At each end of a carriage's cross shaft a gear drives a larger one with 58 teeth, module 6, 20° pressure angle and 36 mm face width, at a centre distance of 234 mm. This part is that driving gear. The shaft is 50 mm in diameter and ends flush with the gear's outer face. It has a 16 mm cross hole 56 mm in from that end, and the next bearing begins about 100 mm in. The cross holes at the shaft's two ends are parallel, and the teeth of both gears must stand alike to them, so that the carriage's two sides run in step. The tooth force is 6 kN, with peaks of 9 kN, in both directions at up to 17 r/min. Dust gets in, and grease is renewed by hand. Eighty are wanted each year.

A centre distance of 234 mm at module 6 means 78 teeth in all, which leaves 20 for this gear: 120 mm pitch diameter and 132 mm over the tips. The face is 36 mm wide, like its partner's.

At the 9 kN peak, tooth bending is about 9,000/(36 × 6 × 0.32) = 130 MPa, which C45 takes without hardening at this slow speed. The blank is turned from a slug and hobbed on its own bore, so teeth and shaft run true to each other.

Torque peaks at 9 kN × 60 mm = 540 N m. The shaft offers a cross hole, so I add a boss 80 mm in diameter and 40 mm long, drilled and reamed 16 mm through its middle. The hole is drilled in line with the middle of a tooth. With 20 teeth it meets one on both sides, so the same part keeps step at either end of the shaft. The pin then lies 56 mm from the outer face, clear of the teeth, and bears on 15 mm of boss wall at each end. The boss stops 76 mm in, short of the bearing.

CAD program (CadQuery, mm):

```python
"""Pinion."""

import math
import cadquery as cq

SHAFT_D = 50  # UCP210
MODULE = 6
PINION_TEETH = 20
BACKLASH = 0.3
GEAR_W = 36
BOSS_D, BOSS_L, CROSS_PIN = 80, 40, 16


def polar(r, angle):
    return r * math.cos(math.radians(angle)), r * math.sin(math.radians(angle))


def gear_face(teeth):
    """Involute teeth of 20 degrees with the root that a hob leaves; the first tooth lies on +x."""
    pitch, lean, nose = MODULE * teeth / 2, math.radians(20), 0.25 * MODULE
    base, sunk = pitch * math.cos(lean), 1.25 * MODULE - nose
    flat = (math.pi * MODULE + 2 * BACKLASH) / 4 - sunk * math.tan(lean) - nose / math.cos(lean)
    flank = []  # radius and angle from the tooth's middle, from the root up
    for slope in map(math.radians, (90, 60, 40, 27, 20)):
        x, y = sunk / math.tan(slope) + nose * math.cos(slope), pitch - sunk - nose * math.sin(slope)
        flank.append((math.hypot(x, y), math.pi / teeth - math.atan2(x, y) + (sunk / math.tan(slope) - flat) / pitch))
    first, last = [math.sqrt((r / base) ** 2 - 1) for r in (flank[-1][0], pitch + MODULE)]
    for roll in [first + (last - first) * k / 4 for k in range(1, 5)]:
        flank.append((base * math.hypot(1, roll), (math.pi * MODULE - 2 * BACKLASH) / 4 / pitch + math.tan(lean) - lean - roll + math.atan(roll)))
    tooth = [*[(r, -a) for r, a in flank], (pitch + MODULE, 0), *reversed(flank), (flank[0][0], math.pi / teeth)]
    points = [polar(r, math.degrees(a) + k * 360 / teeth) for k in range(teeth) for r, a in tooth]
    outline = cq.Workplane("XY").moveTo(*points[0])
    for k in range(0, len(points), 2):
        outline = outline.threePointArc(points[k + 1], points[(k + 2) % len(points)])
    return outline.close()


part = (
    gear_face(PINION_TEETH)
    .extrude(GEAR_W)
    .union(cq.Workplane("XY", origin=(0, 0, GEAR_W)).circle(BOSS_D / 2).extrude(BOSS_L))
    .cut(cq.Workplane("XY").circle(SHAFT_D / 2).extrude(GEAR_W + BOSS_L))
    .faces(">Z")
    .edges()
    .chamfer(1)
)
cross_pin = cq.Workplane("YZ", origin=(0, 0, GEAR_W + BOSS_L / 2)).circle(CROSS_PIN / 2).extrude(BOSS_D, both=True)

result = part.cut(cross_pin)
```
